- Links the piston rod of a robot's counterbalance to a pin on the moving arm.
- Datum: the pin's axis.
- Bearing: spherical roller, sealed, 35 × 72 × 28 mm, centred on the part's width and replaceable. It is greased through a groove round its outer ring, from an M8 × 1 nipple.
- Rod: its shoulder stands 70 mm from the datum. Beyond it is an M24 × 2 stud, 30 mm long with a 6 mm relief, tightened to 400 N m. It must not work loose.
- The rod only pulls: up to 47.5 kN, with every arm movement.
- Room: between two ears 76 mm apart. Except toward the rod, stay within 50 mm of the datum.
- Indoors, dust and hose water. 400 a year.

This is a bearing housing with a thread, loaded in tension only. I mill it from C45, which holds the tightened M24 thread, and blacken it.

The body is 44 mm wide and rounded to 45 mm about the pin, then slopes down to its foot at 70 mm. The bearing enters a 72 mm seat from one side, stops on a 4 mm shoulder and is kept by a circlip in a 75 mm groove. Beside the bearing about 424 mm² remains on each side, so 47.5 kN gives a mean 56 MPa and leaves room for bending in the ring.

The rod's thread is tapped right through into the seat. That is harmless, because the pull presses the bearing against the opposite side. The stud itself ends 4 mm short of the bearing.

An M8 set screw from the flat face locks the stud. The nipple sits on one slope, with a drilled way to the bearing's grease groove.

The model, in build123d:

```python
"""Front eye."""

import math
from collections import namedtuple
from build123d import *

PITCH = {3: 0.5, 4: 0.7, 5: 0.8, 6: 1, 8: 1.25, 10: 1.5, 12: 1.75, 16: 2, 20: 2.5, 24: 3}
STOCK = 4  # only feeds a default of Seat, which this part doesn't use
LEAD_IN = 0.8


def facing(way, x=0, y=0, z=0, turn=0):
    """A plane at a point that looks the given way."""
    normal = {"left": (0, 1, 0), "right": (0, -1, 0), "up": (0, 0, 1), "down": (0, 0, -1), "ahead": (1, 0, 0), "back": (-1, 0, 0)}[way]
    across = Vector(0, 1, 0) if normal[0] else Vector(1, 0, 0)
    return Plane((x, y, z), across.rotate(Axis((0, 0, 0), normal), turn), normal)


Seat = namedtuple("Seat", "plane d high inner lead corner journal press", defaults=(STOCK + 1, 0, 0, 0, 0, False))  # a face or recess, square if it has a corner radius: its floor, and how high it is cleared
Holes = namedtuple("Holes", "plane spots d deep tap pitch thread sink ream", defaults=(0, 0, 0, None, False))


def tapped(plane, spots, size, thread, pitch=None, deep=None):
    pitch = pitch or PITCH[size]
    return Holes(plane, spots, round(size - pitch, 2), deep or thread + 3 * pitch, size, pitch, thread)


def turned(outline, plane=Plane.XY, mode=Mode.ADD, rounds=()):
    """Revolves (radius, height) points about the plane's normal; rounds: (point number, radius)."""
    with BuildSketch(Plane(plane.origin, plane.x_dir, -plane.y_dir), mode=Mode.PRIVATE) as half:
        Polygon(*outline, align=None)
        for k, radius in rounds:
            fillet(half.vertices().sort_by_distance((*outline[k], 0))[0], radius)
    return revolve(half.sketch, Axis(plane.origin, plane.z_dir), mode=mode)


def drum(d, z0, z1, plane=Plane.XY, mode=Mode.ADD, bore=0, edge=0):
    """A cylinder or ring on the plane's normal, with chamfered outer edges."""
    rim = [(d / 2 - edge, z0), (d / 2, z0 + edge), (d / 2, z1 - edge), (d / 2 - edge, z1)] if edge else [(d / 2, z0), (d / 2, z1)]
    return turned([(bore / 2, z0), *rim, (bore / 2, z1)], plane, mode)


def slab(outline, z0, z1, plane=Plane.XY, radius=0, mode=Mode.ADD, taper=0):
    """Extrudes a polygon with round corners; a point's third number is its own radius."""
    with BuildSketch(plane.offset(z0), mode=Mode.PRIVATE) as flat:
        Polygon(*[p[:2] for p in outline], align=None)
        for p in outline:
            if r := (p[2] if len(p) > 2 else radius):
                fillet(flat.vertices().sort_by_distance((*p[:2], 0))[0], r)
    return extrude(flat.sketch, abs(z1 - z0), dir=plane.z_dir * math.copysign(1, z1 - z0), taper=taper, mode=mode)


def box(x0, x1, y0, y1):
    return [(x0, y0), (x1, y0), (x1, y1), (x0, y1)]


def centred(wide, high):
    return box(-wide / 2, wide / 2, -high / 2, high / 2)


def cutters(f):
    """What a seat or a pattern of holes takes away."""
    if isinstance(f, Seat) and f.corner:
        return [slab(centred(f.d, f.d), 0, f.high, f.plane, f.corner, Mode.PRIVATE)]
    if isinstance(f, Seat):
        r = f.d / 2
        wall = [(r, f.lead - LEAD_IN), (r + LEAD_IN, f.lead), (r + LEAD_IN, f.high)] if f.lead else [(r, f.high)]
        return [turned([(f.journal / 2, 0), (r, 0), *wall, (f.journal / 2, f.high)], f.plane, Mode.PRIVATE)]
    wide, step = f.sink or (f.tap, f.thread)
    mouth = [(f.d / 2, -step), (wide / 2, -step), (wide / 2, 1)] if wide else [(f.d / 2, 1)]
    drill = turned([(0, -f.deep - 0.3 * f.d), (f.d / 2, -f.deep), *mouth, (0, 1)], mode=Mode.PRIVATE)
    return [place * drill for place in places(f)]


def machined(features):
    """Cuts seats and holes into the part being built."""
    add([cutter for f in features for cutter in cutters(f)], mode=Mode.SUBTRACT, clean=False)


def places(holes, lift=0):
    return [holes.plane.location * Pos(x, y, lift) for x, y in holes.spots]


Pivot = namedtuple("Pivot", "pin seat groove span eye reach")  # a pin, its bearing's seat, the DIN 472 groove, the width over both spacers, and the eye's radius and length
REAR, AHEAD = Pivot(40, 80, 83.5, 50, 52, 60), Pivot(35, 72, 75, 74, 45, 70)
EYE_W = 44
EYE_PILOT = (16, 6)
BEARING_W = 28
CIRCLIP_GROOVE = 2.65
EYE_SHOULDER = 4
ROD_THREAD = (24, 2)
EYE_SET_SCREW = tapped(facing("up", z=EYE_W / 2), [(AHEAD.reach - 17, 0)], 8, 14, deep=17)


def eye_plan(p):
    """Round about the bearing, and sloping to its foot."""
    knee = p.eye * math.tan(math.radians(25))
    return [(-p.eye, -p.eye, p.eye - 0.5), (knee, -p.eye, p.eye - 2), (p.reach, -EYE_W / 2, 3), (p.reach, EYE_W / 2, 3), (knee, p.eye, p.eye - 2), (-p.eye, p.eye, p.eye - 0.5)]


def nipple_seat(p):
    """On one of the eye's slopes, here the one at -y; its hole leads to the groove in the bearing's outer ring."""
    a, b = (Vector(x, y) for x, y, _ in eye_plan(p)[3:5]) if p is REAR else (Vector(x, y) for x, y, _ in eye_plan(p)[2:0:-1])
    along = (b - a).normalized()
    foot = a - along * a.dot(along)
    return Plane(foot - along * 17, (0, 0, 1), foot)


def eye_cuts(p):
    foot = facing("ahead", p.reach)
    fixing = [Holes(foot, [(0, 0)], EYE_PILOT[0] + 0.25, EYE_PILOT[1] + 1)] if p is REAR else [tapped(foot, [(0, 0)], ROD_THREAD[0], 40, ROD_THREAD[1]), EYE_SET_SCREW]
    deep = (EYE_W + BEARING_W) / 2
    return [Holes(facing("up", z=EYE_W / 2), [(0, 0)], p.seat - 2 * EYE_SHOULDER, EYE_W + 1), Seat(facing("up", z=-BEARING_W / 2), p.seat, deep + 1, p.seat - 2 * EYE_SHOULDER, deep),
            *fixing, tapped(nipple_seat(p), [(0, 0)], 8, 8, 1, 24)]


p = AHEAD

with BuildPart() as part:
    slab(eye_plan(p), -EYE_W / 2, EYE_W / 2)
    machined(eye_cuts(p))
    drum(p.groove, BEARING_W / 2, BEARING_W / 2 + CIRCLIP_GROOVE, mode=Mode.SUBTRACT)

result = part.part
```
